Lower half of a toy car's rear drive unit, which a lid closes on the plane of the wheel axles. Datum: the axle line at the car's centre; x forward, y outward on both sides, z up.

It must locate, on each side:
- a motor on x 9, its can 20.1 mm across and 15.1 mm over flats, from y 2.5 to 27.5;
- a 4 mm axle from y 37.4 outward, with a 6.5 mm collar at y 45.1 to 46.3;
- a 2 mm gear pin on the axle line, y 27.7 to 37.2, with gears up to 15.9 mm across along that line;
- a 2 mm gear pin at x −8.2, z −5.7, y 27.7 to 44.9, whose gear is 15.9 mm across.

Other needs:
- The lid's 2.3 mm screws come down at (−18.5, 22.5) and (14.7, 44.2). Its ears rest at (−28, 41.3), z 4.5. On each side two of its fingers, 2 mm wide, reach down to z −4.7 over the ends of the lower gear pin and hold it down.
- A foot hangs at (−3.3, 15). Its 5.1 mm stem, 5.2 mm long, starts at z −21.1 and is screwed from inside.
- A wheel at y 63 may push up with 34 N, which acts at y 68.4 at worst.
- The floor is at z −30. Keep coarse dirt out. 100,000 a year.

Everything that turns is laid in from above, so the seats are half-round and open at the axle plane. One ABS moulding can then hold both trains without separate bearing plates.

The 1.4 mm shell follows its contents: a rounded side for the motors, a flat, and a bulge of 9.8 mm radius round the large gears. Cross walls carry the motor noses, the pins and the inner ends of the axles. The lower pins drop into deep slots with flared mouths.

A wheel pushed up by 34 N tips its axle about the outer seat and presses the inner end down with 34 × 19.8/10 = 67 N. The inner seat takes that on 4 × 2.1 mm, about 8 MPa. A boss carries the outer seat out to y 50.7, which shortens the overhang to 12.3 mm at the wheel's middle.

Two 8 mm posts reach down for the feet, with wells inside for their screws. There are no vent slots for dirt to enter.

The model, in CadQuery:

```python
"""Rear housing."""

import math
import cadquery as cq

TRACK = 126
WHEEL_Y = TRACK / 2
WALL, DRAFT, RIB_DRAFT, PIN_DRAFT = 1.4, 1, 0.6, 0.55
BLEND = WALL / 2  # of inside corners between walls
PILOT, CLEAR, HEAD_ROOM, BOSS_D = 1.9, 2.5, 4.8, 5  # for 2.3 mm tapping screws
CEMENT = 0.1
LEAD_IN = 0.3
MODULE = 0.5
MOTOR_TEETH, FIRST_TEETH, PINION_TEETH, WHEEL_TEETH = 8, 28, 10, 30
MOTOR_X = MODULE * (MOTOR_TEETH + FIRST_TEETH) / 2
LAY_DISTANCE, LAY_ANGLE = MODULE * (PINION_TEETH + WHEEL_TEETH) / 2, 215
LAY = (LAY_DISTANCE * math.cos(math.radians(LAY_ANGLE)), LAY_DISTANCE * math.sin(math.radians(LAY_ANGLE)))  # the second gear's x and z
MOTOR_FACE = 27.5
CAN_FLATS = 15.1
CAN_LENGTH = 25
MOTOR_NOSE, MOTOR_TAIL, MOTOR_SHAFT = (6.15, 1.7), (9.9, 2.3), (2, 9.4)  # diameter, length
SEAT_PLAY = 0.1
MOTOR_WALL, KEEPER, PARTITION, END_PAD = (27.65, 29.55), (34.2, 35.4), (35.7, 39.7), 43.5
OUTPUT_Y = 39.9
OUTPUT_LENGTH = 5.2
GEAR_PIN_Y = 27.7
SECOND_PIN = 17.2
PIN_SEAT = 2.04
AXLE_SEAT = 4.12
AXLE_Y = 37.4
END_FLOAT = 0.2
AXLE_COLLAR, COLLAR_Y, COLLAR_ROOM = (6.5, 1.2), OUTPUT_Y + OUTPUT_LENGTH, 7.8
OUTER_SEAT_Y = COLLAR_Y + AXLE_COLLAR[1] + END_FLOAT
CASE_X, CASE_Y, CASE_FLAT = (-24.3, 11.3), 46, -9.7
BULGE_R, MOTOR_SIDE_R, MOTOR_SIDE_Y = 9.8, 11.7, 41.5
CHANNEL, CHANNEL_R = (10.2, -8.2), 4
AXLE_BOSS_R, AXLE_BOSS_Y = 7, 50.7
REAR_BUMP, REAR_BUMP_R, BUMP_Y = (-18.8, -11.5), 5.5, 18.5
TONGUE_Z, TONGUE_DRAFT, CASE_EDGE = -12.5, 3, 0.8
REAR_TONGUE = [(21.3, 21.8), (14, 21.8), (3.2, 14.3), (-4, 9.5)]
CORNER_LUG, CORNER_LUG_R, CORNER_LUG_Z = (14.7, 44.2), 3.2, -6.3
SIDE_LUG = (-28, 41.3)
SIDE_LUG_TOP = 4.5
REAR_LUG_R, REAR_LUG_Z = 2.6, -2.5
LID_SCREW = (-18.5, 22.5)
LID_SEAT = 1.3
MOTOR_RIB_YS = (11, 21)
PAD_X = 3.3
PAD_Y = 15
PAD_Z = -22.7
PAD_T = 1.6
PAD_STEM, PAD_POST_D = (5.2, 5.2), 8
PAD_STEM_TOP = PAD_Z + PAD_T + PAD_STEM[1]
PAD_SEAT = PAD_STEM_TOP + LID_SEAT


def both(*points):
    """Each point, on the left and on the right."""
    return [(x, side * y) for x, y in points for side in (1, -1)]


def slab(x0, x1, y0, y1, z0, z1, draft=DRAFT, twice=False):
    """A block that narrows by the draft from z0 to z1; twice: on both sides of the car."""
    centre = ((x0 + x1) / 2, (y0 + y1) / 2)
    return (
        cq.Workplane("XY", origin=(0, 0, z0))
        .pushPoints(both(centre) if twice else [centre])
        .rect(x1 - x0, y1 - y0)
        .extrude(z1 - z0, taper=draft)
    )


def discs(points, d, z0, z1, draft=DRAFT):
    """Round posts, or the tools for round holes, that narrow from z0 to z1."""
    return cq.Workplane("XY", origin=(0, 0, z0)).pushPoints(points).circle(d / 2).extrude(z1 - z0, taper=draft)


def lug(centre, radius, to_x, z):
    """Two round screw ears, each drawn out to the wall at to_x."""
    ears = cq.Workplane("XY")
    for x, y in both(centre):
        ears = (
            ears.moveTo(to_x, y - radius)
            .lineTo(x, y - radius)
            .threePointArc((x + math.copysign(radius, x - to_x), y), (x, y + radius))
            .lineTo(to_x, y + radius)
            .close()
        )
    return ears.extrude(z, taper=DRAFT)


def growth(root, tip):
    """How far a rib's sides stand out at its root."""
    return abs(tip - root) * math.tan(math.radians(RIB_DRAFT))


def rib(x0, x1, y0, y1, root, tip):
    """A rib on both sides of the car that has the given size at its tip."""
    g = growth(root, tip)
    return slab(x0 - g, x1 + g, y0 - g, y1 + g, root, tip, RIB_DRAFT, twice=True)


def boss(points, d, root, tip):
    """Round bosses that have the given diameter at their tip."""
    return discs(points, d + 2 * growth(root, tip), root, tip, RIB_DRAFT)


def pilot(points, d, mouth, floor):
    """Cored holes in which tapping screws cut their thread."""
    return discs(points, d, mouth, floor, PIN_DRAFT)


def rod(x, z, d, y0=-WHEEL_Y, y1=WHEEL_Y):
    """A cylinder across the car."""
    return cq.Workplane(cq.Plane((x, y1, z), (0, 0, 1), (0, -1, 0))).circle(d / 2).extrude(y1 - y0)


def prism(points, y0=-WHEEL_Y, y1=WHEEL_Y):
    """A polygon in side view (x, z), extruded across the car."""
    return cq.Workplane("XZ", origin=(0, y1, 0)).polyline(points).close().extrude(y1 - y0)


def motor_side(t):
    """The rounded side that holds the motors, as far as the flat."""
    r, flat = MOTOR_SIDE_R - t, CASE_FLAT + t
    angle = math.asin(-flat / r)
    return (
        cq.Workplane("XZ", origin=(0, WHEEL_Y, 0))
        .moveTo(MOTOR_X - 3, 0)
        .lineTo(MOTOR_X - 3, flat)
        .lineTo(MOTOR_X + r * math.cos(angle), flat)
        .threePointArc((MOTOR_X + r * math.cos(angle / 2), -r * math.sin(angle / 2)), (MOTOR_X + r, 0))
        .close()
        .extrude(2 * WHEEL_Y)
    )


def blended(solid, t):
    """Rounds the lower edges at both ends of a form that runs across the car, outside and inside."""
    if 0 < t < WALL:
        return solid
    return solid.faces("<Y or >Y").edges().filter(lambda edge: edge.Center().z < -0.1).fillet(BLEND if t else CASE_EDGE)


def gear_case(t):
    """The flat underside, with the bulge that holds the second gears."""
    form = slab(-30, 20, -WHEEL_Y, WHEEL_Y, CASE_FLAT + t, 0, 0).union(rod(*LAY, 2 * (BULGE_R - t)))
    if not t:
        form = (
            form.edges("|Y")
            .filter(lambda edge: abs(edge.Center().z - CASE_FLAT) < 0.1 and -29 < edge.Center().x < 19)
            .fillet(BLEND)
        )
    plan = cq.Sketch().rect(CASE_X[1] - CASE_X[0] - 2 * t, 2 * (CASE_Y - t))
    if t < 1:
        plan = plan.vertices().fillet(1.8 - t)
    form = form.intersect(
        cq.Workplane("XY", origin=(sum(CASE_X) / 2, 0, 0)).placeSketch(plan).extrude(-20, taper=DRAFT)
    )
    if t == WALL:
        form = (
            form.faces("<X or <Y or >Y")
            .edges()
            .filter(lambda edge: edge.Center().z < CASE_FLAT + t + 0.1)
            .fillet(BLEND)
        )
    return form


def tongue(half, t):
    plan = cq.Workplane("XY").polyline([*half, *[(x, -y) for x, y in reversed(half)]]).close()
    if t:
        plan = plan.offset2D(-t, "intersection")
    form = plan.extrude(TONGUE_Z + t, taper=TONGUE_DRAFT)
    if not 0 < t < WALL:
        form = form.faces("<Z").edges().fillet(BLEND if t else CASE_EDGE)
    return form


def housing_form(t=0):
    """The outside of the housing, or with t what lies so far inside it."""
    motors = (
        motor_side(t)
        .union(rod(*CHANNEL, 2 * (CHANNEL_R - t)))
        .intersect(slab(0, 30, t - MOTOR_SIDE_Y, MOTOR_SIDE_Y - t, 0, -20))
    )
    form = gear_case(t).union(blended(motors, t))
    if not t:
        axle_bosses = rod(0, 0, 2 * AXLE_BOSS_R).intersect(slab(-10, 10, CASE_Y - 1, AXLE_BOSS_Y, 0, -10, twice=True))
        form = form.union(axle_bosses)
    (x, z), r = REAR_BUMP, REAR_BUMP_R - t
    bump = (
        prism([(x - r - 0.2, 0), (x - r + 0.1, z - 0.5), (x + r - 0.1, z - 0.5), (x + r + 0.1, 0)])
        .union(rod(x, z, 2 * r))
        .intersect(slab(CASE_X[0] + t, 30, t - BUMP_Y, BUMP_Y - t, 0, -20))
    )
    return form.union(blended(bump, t)).union(tongue(REAR_TONGUE, t))


def bearing_walls(root):
    """The walls that carry motors, pins and axles"""
    tail = MOTOR_FACE - CAN_LENGTH - 0.15
    walls = (
        rib(-12, MOTOR_X + 5, *MOTOR_WALL, root, 0)
        .union(rib(MOTOR_X - 3, MOTOR_X + 3, *KEEPER, root, 0))  # keeps the pinion in mesh
        .union(rib(-3.6, 3.6, *PARTITION, root, 0))
        .union(rib(-12, 5.5, END_PAD, CASE_Y - 1, root, 0))
        .union(rib(MOTOR_X - 7, MOTOR_X + 7, tail - 1.2, tail, root, 0))
    )
    for y in MOTOR_RIB_YS:
        walls = walls.union(rib(MOTOR_X - 5.5, MOTOR_X + 5.5, y - 0.6, y + 0.6, root, -(CAN_FLATS + SEAT_PLAY) / 2))
    return walls


def seat(x, d, y0, y1):
    """A split seat, with a lead-in at both edges of each half."""
    r = d / 2
    edge = [(r - 0.3, -2 * LEAD_IN), (r + LEAD_IN, 0), (r - 0.3, 2 * LEAD_IN)]
    return rod(x, 0, d, y0, y1).union(prism([(x + side * u, side * z) for side in (1, -1) for u, z in edge], y0, y1))


def bearing_seats(body):
    """Half seats on the parting plane. The axle's two are greased, and the outer one is the boss's whole length"""
    for hollow in (
        seat(MOTOR_X, MOTOR_NOSE[0] + SEAT_PLAY, MOTOR_FACE - 1, MOTOR_WALL[1] + 1),
        rod(MOTOR_X, 0, MOTOR_SHAFT[0] + 0.8, KEEPER[0] - 1, KEEPER[1] + 1),
        seat(0, PIN_SEAT, MOTOR_FACE - 1, AXLE_Y),
        seat(0, AXLE_SEAT, AXLE_Y - END_FLOAT, AXLE_BOSS_Y + 1),
    ):
        body = body.cut(hollow).cut(hollow.mirror("XZ"))
    body = body.cut(seat(MOTOR_X, MOTOR_TAIL[0] + SEAT_PLAY, -3, 3))
    # for the axle's collar
    room = rod(0, 0, COLLAR_ROOM).intersect(slab(-5, 5, END_PAD - 1, OUTER_SEAT_Y, 0, -5, RIB_DRAFT, twice=True))
    return body.cut(room)


inside = (
    bearing_walls(-17)
    .union(rib(LAY[0] - 2.6, LAY[0] + 2.6, GEAR_PIN_Y - 1.3, MOTOR_WALL[0] + 0.5, -17, 0))  # backs the slot for the second gear's pin
    .union(boss(both(LID_SCREW), BOSS_D - 0.4, -12, 0))
    .intersect(housing_form(WALL / 2))
)

pads = both((-PAD_X, PAD_Y))
shell = (
    housing_form()
    .union(boss(pads, PAD_POST_D, CASE_FLAT + 0.5, PAD_Z + PAD_T + 0.2))
    .union(lug(CORNER_LUG, CORNER_LUG_R, CASE_X[1] - 1, CORNER_LUG_Z))
    # two closed lugs, on which the lid's ears rest
    .union(lug(SIDE_LUG, REAR_LUG_R, CASE_X[0] + 1, REAR_LUG_Z))
    .union(discs(both(SIDE_LUG), 2 * REAR_LUG_R, 0, SIDE_LUG_TOP))
    .cut(discs(both(SIDE_LUG), CLEAR, SIDE_LUG_TOP, REAR_LUG_Z + WALL))
    .cut(housing_form(WALL))
    .cut(discs(pads, HEAD_ROOM + 0.3, CASE_FLAT + WALL, PAD_SEAT))  # wells for the pads' screws
    .union(inside)
)
shell = bearing_seats(shell)

r = PIN_SEAT / 2  # slots for the second gear's pin; their mouths lead in the pin and the lid's fingers
mouth = r + 0.06 + 1.5 * LEAD_IN
slot = (
    cq.Workplane("XZ", origin=(LAY[0], WHEEL_Y, 0))
    .moveTo(r, LAY[1])
    .lineTo(r + 0.06, -1)
    .lineTo(mouth, 0)
    .lineTo(mouth, 1)
    .lineTo(-mouth, 1)
    .lineTo(-mouth, 0)
    .lineTo(-r - 0.06, -1)
    .lineTo(-r, LAY[1])
    .threePointArc((0, LAY[1] - r), (r, LAY[1]))
    .close()
    .extrude(2 * WHEEL_Y)
    .intersect(slab(-20, 0, GEAR_PIN_Y - 0.2, GEAR_PIN_Y + SECOND_PIN + 0.2, 1, CASE_FLAT, RIB_DRAFT, twice=True))
)

result = (
    shell.cut(slot)
    .cut(pilot(both(LID_SCREW), PILOT, 0, CASE_FLAT + WALL))
    .cut(pilot(both(CORNER_LUG), PILOT, 0, CORNER_LUG_Z + 1))
    .cut(discs(pads, PAD_STEM[0] + CEMENT, PAD_Z + PAD_T, PAD_STEM_TOP, PIN_DRAFT))
    .cut(discs(pads, CLEAR, PAD_STEM_TOP, PAD_SEAT, 0))
)
```
